The last shaft before a robot's tool reducer carries a mitre gear at one end and the reducer's wave generator at the other. Positions are from the wrist centre toward the tool.

- Mitre gear: 8 mm bore, from 10 to 22 mm, with an M4 set screw at 18.5 mm.
- Two ball bearings, 10 × 19 × 5 mm, side by side from 24 to 34 mm. The shaft enters them from the gear's side. Only their inner rings, 12.9 mm across, may be touched.
- Wave generator: 8 mm bore with a flat, from 34 to 47.95 mm, bonded on. Its hub rests on the outer bearing.
- The reducer's output turns at another speed from 48.05 mm on.
- About 1 N m, both ways, at 2,800 rpm, in soft grease.
- 300 a year.

At 1 N m an 8 mm shaft sees 1,000 / 100 = 10 MPa, and little more at a flat, so plain C45 does, turned in a collet with two flats milled afterwards.

The one feature that orders everything is a 12.5 mm collar from 22 to 24 mm. The gear's back rests on one side of it, which sets the gear's mesh, and the first bearing on the other. At 12.5 mm it stays on the inner ring. The generator's hub closes the stack from the far side, so that the bearings need no nut or clip on the shaft. For this the 10 mm seat ends at 33.5 mm, 0.5 mm inside the outer bearing. Each bearing may be up to 0.12 mm under its width, so with a seat flush with them at 34 mm the hub could stop on the shaft's step and leave the shaft up to 0.24 mm of end play. With the shorter seat the hub always meets the inner ring first, and stays at least 0.26 mm clear of the step.

From the collar the shaft is 10 mm through the first bearing and nearly all of the second, then 7.96 mm for the generator, so it passes in from the gear's side. It ends at 47 mm, about 1 mm short of the turning output. Both 8 mm ends have a flat 0.5 mm deep: one for the gear's set screw, one to drive the generator.

The part in FreeCAD (millimetres):

```python
"""J6 shaft."""

import FreeCAD as App
import Part
from FreeCAD import Vector

SLIP = 0.04  # a spigot is this much under its seat


def contour(steps, start, edge):
    """(radius, z) along the outside, with every outer corner chamfered."""
    points, low = [], start
    for k, (diameter, high) in enumerate(steps):
        r = diameter / 2
        first, last = (edge if not 0 <= j < len(steps) or r - steps[j][0] / 2 > 1.5 * edge else 0 for j in (k - 1, k + 1))
        points += [(r - first, low), (r, low + first), (r, high - last), (r - last, high)]
        low = high
    return list(dict.fromkeys(points))


J6_SEAT = 34
MITRE_BACK = 22
FLAT = 0.5  # depth of the flats that carry torque
J6_BEARINGS_Z = (24, 29)
SEAT_SHORT = 0.5  # the seat ends so far inside the outer bearing, so that the generator's hub meets the inner ring and not the step
J6_SHAFT = [(8, MITRE_BACK), (12.5, J6_BEARINGS_Z[0]), (10, J6_SEAT - SEAT_SHORT), (8 - SLIP, 47)]  # (diameter, up to z) for each step
J6_FLATS = [(8, 10, 21.5), (8, J6_SEAT + 1, 47)]


def turn(steps, start, edge):
    profile = contour(steps, start, edge) + [(0, steps[-1][1]), (0, start)]
    points = [Vector(r, 0, z) for r, z in profile]
    face = Part.Face(Part.makePolygon(points + points[:1]))
    return face.revolve(Vector(0, 0, 0), Vector(0, 0, 1), 360)


def flat(diameter, low, high):
    """A flat on a shaft, toward +x."""
    return Part.makeBox(diameter / 2 + FLAT, diameter, high - low, Vector(diameter / 2 - FLAT, -diameter / 2, low))


piece = turn(J6_SHAFT, start=10, edge=0.3)
for diameter, low, high in J6_FLATS:
    piece = piece.cut(flat(diameter, low, high))

result = piece
Part.show(result)
```
